Needed: the housing of a spring balancer that helps a robot's shoulder; 300 a year. Distances run along the barrel from its pivot axis.
- Inside: a spring pack 234 mm across, and behind it a pull plate 236 across whose back stands at -319 when at rest. A rod with a 44 mm washer and nut ends at -339, and must be reachable from behind.
- The plate moves forward by up to 245 mm and displaces air.
- Front: a square plate with a 245.8 mm spigot, 6 long, closes the barrel at +282. Four M16 on a 216 x 216 pattern hold it against 27 kN of spring force.
- Pivots: two pressed-in bushes, 44 across and 22 long under a 2 mm collar, on one cross axis. The brackets stand 302 apart.
- It swings up to 22° either way, in dust and weld spatter.
- It is hoisted on its own at assembly.

From pivot to front plate the wall mainly sees tension: 27,000 N / 9,650 mm² = 2.8 MPa. Casting, not strength, therefore sets its 12 mm. Ductile iron poured round one core gives tube, square flange and bosses together. Both ends are turned, and the two pivot bores are milled in line.

- The 244 mm bore stays as cast. It leaves 4 mm round the pull plate and 5 round the springs.
- The front flange is 24 mm thick, with a turned 246 pilot for the plate.
- The bosses end 146 from the middle. With the bushes' 2 mm collars that leaves 3 mm to each bracket.
- The rear is closed but for a 90 mm opening, which lets a socket reach the rod's nut. Four M6 threads round it take a cover.
- Two M12 threads take breathers, so the moving plate pumps less dust in.
- Two lugs on top are tapped M12 for lifting. Their threads are 21 mm deep, because the shank of an M12 eye bolt to DIN 580 is 20.5 long: in a thread of 15 its collar would stand 5.5 mm off the lug, and a slanting sling could bend it. The lugs rise to 152 from the barrel's middle, so that the drill's tip ends 2 mm short of the bore.

The model, in FreeCAD:

```python
"""Barrel, drawn on end: z runs forward along it from the pivot axis, and -x is its top in use."""

import math
import FreeCAD as App
import Part
from FreeCAD import Vector

STOCK = 3  # on cast faces that are machined
LEAD_IN = 0.5  # chamfer on bores, spigots and shaft ends
PITCH = {6: 1, 12: 1.75, 16: 2}
UP, DOWN, FAR, NEAR, FRONT, REAR = (Vector(0, 0, 1), Vector(0, 0, -1), Vector(0, 1, 0),
                                    Vector(0, -1, 0), Vector(1, 0, 0), Vector(-1, 0, 0))


def polar(radius, angle):
    return radius * math.cos(math.radians(angle)), radius * math.sin(math.radians(angle))


def ring(circle, count, first=0):
    """Even points on a bolt circle."""
    return [polar(circle / 2, first + k * 360 / count) for k in range(count)]


def grid(xs, ys):
    return [(x, y) for x in xs for y in ys]


BARREL_D, BARREL_BORE, BARREL_END, BARREL_FACE, BARREL_FLANGE = 268, 244, -345, 282, 24
SQUARE = 268
SQUARE_CORNER = 22
BARREL_BOSS = 146
BARREL_LUGS = (-235, 215)
LUG_HIGH = 152  # room for the 20.5 shank of an M12 eye bolt over the bore
LUG_STAGGER = 70  # of the lug underneath, from the rear one on top
CORNER_POINTS = grid((-108, 108), (-108, 108))
CAP_HOLE, CAP_D, CAP_POINTS = 90, 136, ring(116, 4, 45)
VENT_D = 12
BUSH_D = 44


def figure(points):
    """A face through (x, y) or (x, y, corner radius)."""
    corners = []
    for k, (x, y, *radius) in enumerate(points):
        p = Vector(x, y, 0)
        if not radius:
            corners.append([p])
            continue
        r = radius[0]
        before, after = points[k - 1], points[(k + 1) % len(points)]
        u = (Vector(before[0], before[1], 0) - p).normalize()
        v = (Vector(after[0], after[1], 0) - p).normalize()
        half = u.getAngle(v) / 2
        middle = p + (u + v).normalize() * (r / math.sin(half) - r)
        reach = r / math.tan(half)
        corners.append([p + u * reach, middle, p + v * reach])
    edges = []
    for k, corner in enumerate(corners):
        edges.append(Part.LineSegment(corners[k - 1][-1], corner[0]).toShape())
        if len(corner) == 3:
            edges.append(Part.Arc(*corner).toShape())
    return Part.Face(Part.Wire(edges))


def slab(width, height, corner):
    x, y = width / 2, height / 2
    return figure([(-x, -y, corner), (x, -y, corner), (x, y, corner), (-x, y, corner)])


def round_end(solid, z, radius):
    """Rounds the edges of the flat end at z."""
    return solid.makeFillet(radius, [e for e in solid.Edges if abs(e.CenterOfMass.z - z) < 0.01])


def turn(profile, at=Vector(0, 0, 0), out=UP):
    """Revolves a profile of (diameter, height) or (diameter, height, corner radius) about the axis out."""
    solid = figure([(p[0] / 2, *p[1:]) for p in profile]).revolve(Vector(0, 0, 0), Vector(0, 1, 0), 360)
    solid.Placement = App.Placement(at, App.Rotation(Vector(0, 1, 0), out))
    return solid


def tapped(at, out, size, depth):
    """The cutter of a tapped hole; threads are plain, at their major diameter."""
    drill = math.floor((size - PITCH[size]) * 10 + 0.5) / 10
    drill_depth = depth + 2 * PITCH[size]
    return turn([(0, -drill_depth - 0.3 * drill), (drill, -drill_depth), (drill, -depth),
                 (size, -depth), (size, 0.5), (0, 0.5)], at, out)


def octagon(width, corner, radius):
    a, b = width / 2, width / 2 - corner
    points = [(a, -b), (a, b), (b, a), (-b, a), (-a, b), (-a, -b), (-b, -a), (b, -a)]
    return figure([(*p, radius) for p in points])


def lug(z, out):
    """A lifting lug, drafted by 8 degrees."""
    foot = BARREL_BORE / 2 + 2
    high = LUG_HIGH - foot
    inset = high * math.tan(math.radians(8))
    bottom = slab(64, 50, 14)
    top = slab(64 - 2 * inset, 50 - 2 * inset, 14 - inset).translated(Vector(0, 0, high))
    solid = round_end(Part.makeLoft([bottom.OuterWire, top.OuterWire], True, True), high, 3)
    place = App.Placement(out * foot + Vector(0, 0, z), App.Rotation(UP, out))
    return solid.transformed(place.toMatrix())


def barrel_casting():
    body = turn([(0, BARREL_END - STOCK - 1.6), (CAP_D + 10, BARREL_END - STOCK), (CAP_D + 16, BARREL_END + 1),
                 (BARREL_D, BARREL_END + 4, 24), (BARREL_D, BARREL_FACE - 2), (0, BARREL_FACE - 2)])
    low = BARREL_FACE - BARREL_FLANGE
    flange = octagon(SQUARE + 2, SQUARE_CORNER, 8).translated(Vector(0, 0, low)).extrude(UP * (BARREL_FLANGE + STOCK))
    extras = [round_end(flange, low, 4)]
    for out in (NEAR, FAR):
        extras.append(turn([(0, -22), (92, -22), (78, STOCK), (0, STOCK + 1)], out * BARREL_BOSS, out))
    # lifting lugs on top; the one underneath stays plain
    extras += [lug(z, REAR) for z in BARREL_LUGS]
    extras.append(lug(BARREL_LUGS[0] + LUG_STAGGER, FRONT))
    bore = turn([(0, BARREL_END - 9), (CAP_HOLE, BARREL_END - 9), (CAP_HOLE, BARREL_END + 18),
                 (BARREL_BORE, BARREL_END + 18, 12), (BARREL_BORE, BARREL_FACE - 16),
                 (BARREL_BORE - 4, BARREL_FACE - 12), (BARREL_BORE - 4, BARREL_FACE + 9), (0, BARREL_FACE + 9)])
    return body.multiFuse(extras).removeSplitter().cut(bore)


BARREL_PILOT = [(BARREL_BORE + 3, BARREL_FACE), (BARREL_BORE + 2, BARREL_FACE - 0.5), (BARREL_BORE + 2, BARREL_FACE - 18)]


def make_barrel():
    part = barrel_casting()

    # turned ends
    part = part.cut(Part.makeCylinder(250, 9, Vector(0, 0, BARREL_FACE)))
    part = part.cut(turn([*BARREL_PILOT, (0, BARREL_FACE - 18), (0, BARREL_FACE)]))
    part = part.cut(Part.makeCylinder((CAP_D + 30) / 2, 9, Vector(0, 0, BARREL_END - 9)))

    # bosses and their bush bores
    for out in (NEAR, FAR):
        part = part.cut(Part.makeCylinder(45, 5.5, out * BARREL_BOSS, out))
        part = part.cut(turn([(0, 0), (BUSH_D, 0), (BUSH_D, 28 - LEAD_IN),
                              (BUSH_D + 2 * LEAD_IN + 0.2, 28.1), (0, 28.1)], out * (BARREL_BOSS - 28), out))

    holes = [tapped(Vector(x, y, BARREL_FACE), UP, 16, BARREL_FLANGE + 7) for x, y in CORNER_POINTS]
    holes += [tapped(Vector(x, y, BARREL_END), DOWN, 6, 11) for x, y in CAP_POINTS]
    holes += [tapped(Vector(-LUG_HIGH, 0, z), REAR, 12, 21) for z in BARREL_LUGS]
    vent = Vector(*polar(-1, 48), 0)
    holes += [tapped(vent * (BARREL_D / 2) + Vector(0, 0, z), vent, VENT_D, 16) for z in (-265, 165)]
    for hole in holes:
        part = part.cut(hole)
    return part.removeSplitter()


result = make_barrel()
Part.show(result)
```
